Under each of a drone's four lift motors a slim nylon pod has an opening in its belly, 28 by 107 mm, its middle 30 mm from the motor's axis toward the wing, which needs a removable cover (600 a year). The cover also carries the motor's controller, 24 by 52 by 12 mm and 42 g, whose two M3 threads lie 36 and 76 mm from the motor's axis, and must lead its heat out into the air that the rotor drives past. M3 threads in the pod, 89 mm from the axis toward the wing and 29 mm on the other side, take the cover; at least 250 mm² must stay open under the motor, for cooling air to enter and rain to drain.

The controller needs metal between it and the outside air, since nylon would keep the heat in. A flat sheet of 6061 aluminium, 1.5 mm thick, serves as cover, bracket and heat sink at once. The controller's temperature in hover remains to be measured.

The panel is 36 mm wide and 130 long, so it laps the opening by 4 mm at the sides and reaches 6 mm past the pod's screws. Its corners have a 12 mm radius.

All four holes are 3.4 mm and lie on the centreline. Two screws hold the controller, two the panel, so a controller comes down with its panel after two screws, and off it after two more.

Three slots of 4 by 26 mm under the motor give about 300 mm² for air and water. They are narrow enough to keep coarse gravel out.

The laser cuts all of it. Deburring follows, and the aluminium stays bare.

The part in CadQuery (millimetres):

```python
"""Cooling panel. Closes a motor pod's belly and takes its controller's heat into the rotor's wash."""

import cadquery as cq

M3_CLEAR = 3.4
PANEL_ENDS = (-35, 95)
PANEL_WIDE = 36
PANEL_THICK = 1.5
PANEL_SCREWS = (-29, 89)
PANEL_SLOTS = (4, 26, 1.9, (-8, 0), (0, 0), (8, 0))
LIFT_ESC_Y = 56
LIFT_ESC_SCREWS = 40


def cutout(wide, long, radius, *places):
    return (
        cq.Workplane("XY")
        .pushPoints(places)
        .rect(wide, long)
        .extrude(PANEL_THICK)
        .edges("|Z")
        .fillet(radius)
    )


panel = (
    cq.Workplane("XY")
    .center(0, sum(PANEL_ENDS) / 2)
    .rect(PANEL_WIDE, PANEL_ENDS[1] - PANEL_ENDS[0])
    .extrude(PANEL_THICK)
    .edges("|Z")
    .fillet(12)
    .faces(">Z")
    .workplane(origin=(0, 0, 0))
    .pushPoints([(0, y) for y in (*PANEL_SCREWS, LIFT_ESC_Y - LIFT_ESC_SCREWS / 2, LIFT_ESC_Y + LIFT_ESC_SCREWS / 2)])
    .hole(M3_CLEAR)
    .cut(cutout(*PANEL_SLOTS))  # air inlet and drain
)

result = panel
```
